A climbing robot stands on suction cups, and each needs a stem that joins it to a plate, feeds it vacuum and stops it from rocking. The plate has a slot 10.4 mm wide with flats 6.4 mm apart, 14.5 mm deep, crossed by a 2.9 mm tapping screw 11 mm in. The cup is a silicone bell, 40 mm across and 15 mm high, with a neck 5 mm long and 21 mm across; its 12 mm bore is meant for a 14 mm nipple. Vacuum comes from the side through an M5 elbow with a 7 mm body. At 80 kPa the cup draws down with 54 N, and the body then tries to tip each stem with up to 0.75 N·m, across the slot's flats. Smooth indoor walls; twelve stems a year.

The soft lip can't resist tipping, so the stem ends in a hard sole inside the cup, 28 mm across. Vacuum pulls its rim onto the wall, and 54 N × 14 mm = 0.76 N·m just covers the load. The sole is dished 2.5 mm deep so that only the rim touches, and two 1.5 mm notches let the vacuum out to the cup's skirt.

The cup's neck is stretched over a 14 mm nipple and squeezed from 5 to 4.5 mm between the sole and a 21 mm flange, which seals it.

The body is 15 mm across and 13 mm long, with a flat for the elbow's seal and a 3 mm air passage that stops short of the spigot. The spigot is solid there, and 0.75 N·m bends it at about 14 MPa, easy for nylon. It's turned from 30 mm PA6 bar; flats, port and notches are milled.

The part in OpenSCAD (millimetres):

```openscad
/* Cup stem. Flatted spigot for the plate above z = 0, body with an M5 side port, and a hollow nipple that holds the cup's neck between a flange and a dished sole. */

$fn = 96;
eps = 0.01;

LEAD_IN = 0.4;
TAPPING_PILOT = 2.3;
CUP_NECK_D = 21;
STEM_D = 15;
STEM_L = 13;
FLARE_L = 3;  // the stem flares out to back the cup's whole neck
FLANGE_T = 1;
SPIGOT_D = 10;
SPIGOT_W = 6;
SPIGOT_L = 14;
SPIGOT_SCREW_Z = 11;
NIPPLE_D = 14;
NIPPLE_L = 9;
NIPPLE_BORE = 11;
NIPPLE_BORE_L = 12;
SOLE_D = 28;  // a gripping cup draws the sole's rim onto the surface, which keeps the foot from rocking
SOLE_L = 4.5;
SOLE_EDGE = 1;
DISH_D = 25.5;  // inside the rim
DISH_FLOOR_D = 20.5;
DISH_L = 2.5;
AIR_SLOT_W = 1.5;  // lets the vacuum past the rim to the cup's skirt
AIR_SLOT_H = 1.5;
STEM_BORE = 3;
STEM_BORE_L = 18;
STEM_FLAT = 6.5;
STEM_FLAT_W = 8;
STEM_PORT_Z = -5;
PORT_D = 5;
PORT_DRILL_D = 4.2;
PORT_TAP_L = 6;
PORT_DRILL_L = 7.5;

tip = -STEM_L - NIPPLE_L;

function drill_point(d) = d / 2 / tan(59);

// A solid of revolution about z from [radius, z] corners.
module turned(outline) {
    rotate_extrude() polygon(outline);
}

module tapped_hole(d, depth, drill_d, drill_depth) {
    turned([
        [0, eps],
        [0, -drill_depth - drill_point(drill_d)],
        [drill_d / 2, -drill_depth],
        [drill_d / 2, -depth],
        [d / 2, -depth],
        [d / 2, eps]
    ]);
}

module spigot() {
    intersection() {
        turned([
            [0, 0],
            [SPIGOT_D / 2, 0],
            [SPIGOT_D / 2, SPIGOT_L - LEAD_IN],
            [SPIGOT_D / 2 - LEAD_IN, SPIGOT_L],
            [0, SPIGOT_L]
        ]);
        cube([SPIGOT_W, 2 * SPIGOT_D, 3 * SPIGOT_L], center = true);
    }
}

module flange() {
    turned([
        [0, 0],
        [CUP_NECK_D / 2, 0],
        [CUP_NECK_D / 2, FLANGE_T],
        [STEM_D / 2, FLANGE_T + FLARE_L],
        [0, FLANGE_T + FLARE_L]
    ]);
}

module sole() {
    turned([
        [0, DISH_L],
        [DISH_FLOOR_D / 2, DISH_L],
        [DISH_D / 2, 0],
        [SOLE_D / 2, 0],
        [SOLE_D / 2, SOLE_EDGE],
        [CUP_NECK_D / 2, SOLE_L],
        [0, SOLE_L]
    ]);
}

difference() {
    union() {
        translate([0, 0, -STEM_L]) cylinder(d = STEM_D, h = STEM_L);
        spigot();
        translate([0, 0, -STEM_L]) flange();
        translate([0, 0, tip + SOLE_L]) cylinder(d = NIPPLE_D, h = NIPPLE_L - SOLE_L);
        translate([0, 0, tip]) sole();
    }

    translate([0, 0, tip]) {
        cylinder(d = NIPPLE_BORE, h = NIPPLE_BORE_L);
        turned([
            [0, 0],
            [STEM_BORE / 2, 0],
            [STEM_BORE / 2, STEM_BORE_L],
            [0, STEM_BORE_L + drill_point(STEM_BORE)]
        ]);
        translate([-AIR_SLOT_W / 2, -SOLE_D, -eps])
            cube([AIR_SLOT_W, 2 * SOLE_D, AIR_SLOT_H + eps]);
    }

    translate([STEM_FLAT, 0, STEM_PORT_Z]) rotate([0, 90, 0]) {
        translate([-STEM_FLAT_W / 2, -STEM_D / 2, 0])
            cube([STEM_FLAT_W, STEM_D, STEM_D]);
        tapped_hole(PORT_D, PORT_TAP_L, PORT_DRILL_D, PORT_DRILL_L);
    }

    translate([0, 0, SPIGOT_SCREW_Z]) rotate([0, 90, 0])
        cylinder(d = TAPPING_PILOT, h = STEM_D, center = true);
}
```
